- Hangs a grapple on an excavator's arm or link; removed whenever the attachment is changed.
- Datum: the front end.
- Nominal 100 mm, set by the carrier's bushes.
- Bracket bosses hold it from 54 to 116 mm and from 492 to 608 mm; the arm lies between 131 and 477 mm and turns on it.
- A collar from 9 to 54 mm is held by an M12 bolt across its middle.
- An M20 bolt through the rear boss, at 580 mm, stops the pin from turning.
- Worst load from the arm: 665 kN. Narrow couplers bear on only the middle 226 mm.
- 240 a year, outdoors.

The carrier fixes the diameter, so the steel has to suit the load. With 665 kN spread over the arm and the bosses bearing at their middle, or as near on the longer one, the pin bends with 332 kN × 132 mm = 44 kN m, or 450 MPa. A narrow coupler raises that to about 550 MPa. Quenched and tempered 42CrMo4 bears it.

The arm's bushes turn on the pin, so it is induction-hardened and ground, to 99.85 mm. The 0.15 mm of play and 3 mm chamfers let it be driven in and out on site. It is oiled, not painted, as paint would be scraped off in the bores.

Both cross holes lie near the ends, outside the bent length: 13 mm at 31.5 mm for the collar, and 20.5 mm at 580 mm for the locking bolt.

The model, in CadQuery:

```python
"""Mount pin."""

import cadquery as cq

MOUNT_D = 100
PIN_PLAY, PIN_CHAMFER, CENTRE_D = 0.15, 3, 8
CROSS_BOLT_HOLE_D = 13
LOCK_BOLT_HOLE_D, LOCK_BOLT_END = 20.5, 28  # alone it bears the drag of dry bushes under 665 kN, 6.7 kN m at a friction of 0.2, with under 300 MPa of shear in its thread
CHEEK_Y, CHEEK_T = 198, 30
MOUNT_BOSS_PROUD = 22
COLLAR_L = 45
MOUNT_PIN_L = 608
COLLAR_Y = CHEEK_Y + CHEEK_T + MOUNT_BOSS_PROUD


def pin_section(d, length):
    r = (d - PIN_PLAY) / 2
    return [(0, CENTRE_D / 2), (CENTRE_D / 2, 0), (r - PIN_CHAMFER, 0), (r, PIN_CHAMFER), (r, length - PIN_CHAMFER),
            (r - PIN_CHAMFER, length), (CENTRE_D / 2, length), (0, length - CENTRE_D / 2)]


def pin_cross_hole(d, z, hole_d):
    return cq.Workplane("YZ", origin=(0, 0, z)).circle(hole_d / 2).extrude(d, both=True)


result = (
    cq.Workplane("XZ")
    .polyline(pin_section(MOUNT_D, MOUNT_PIN_L))
    .close()
    .revolve(360, (0, 0, 0), (0, 1, 0))
    .cut(pin_cross_hole(MOUNT_D, MOUNT_PIN_L / 2 - COLLAR_Y - COLLAR_L / 2, CROSS_BOLT_HOLE_D))
    .cut(pin_cross_hole(MOUNT_D, MOUNT_PIN_L - LOCK_BOLT_END, LOCK_BOLT_HOLE_D))
)
```
